The rear plate of a gear guard is held to a machine's carrier by two long M12 bolts of class 8.8. Something has to keep the plate at its distance when they are tightened.

Requirements:
- Distance from the carrier's face to the plate: 140 mm.
- The bolt passes through the middle.
- The guard's side wall runs past 28 mm from the bolt's centre.
- The full tightening force of the bolt, about 38 kN, goes through the part.
- It should stay with the plate when the guard is taken off.
- Shock and vibration from a forging press; scale and grease.
- 12 a year.

This is a strut in pure compression, so a length of tube is enough. I choose 22 mm tube with a 4 mm wall in S235, sawn square to 140 mm.

The section is π/4 × (22² − 14²) = 226 mm². A 38 kN bolt presses it with 168 MPa, under the steel's 235 MPa. With a 3 mm wall the same bore would give about 237 MPa and leave nothing in hand.

The 14 mm bore lets the M12 bolt through with 1 mm a side. The outside leaves 17 mm to the guard's wall, enough to weld one end to the plate so that the spacer comes away with it. Only the length matters, and both pieces are sawn to the same stop so that the plate sits parallel.

The model, in CadQuery:

```python
"""Guard spacer."""

import cadquery as cq

GUARD_W = 140
SPACER_TUBE = 22
SPACER_WALL = 4


def tube_piece(diameter, wall, length):
    return (
        cq.Workplane("XY")
        .circle(diameter / 2)
        .circle(diameter / 2 - wall)
        .extrude(length / 2, both=True)
    )


def make_guard_spacer():
    return tube_piece(SPACER_TUBE, SPACER_WALL, GUARD_W)


result = make_guard_spacer()
```
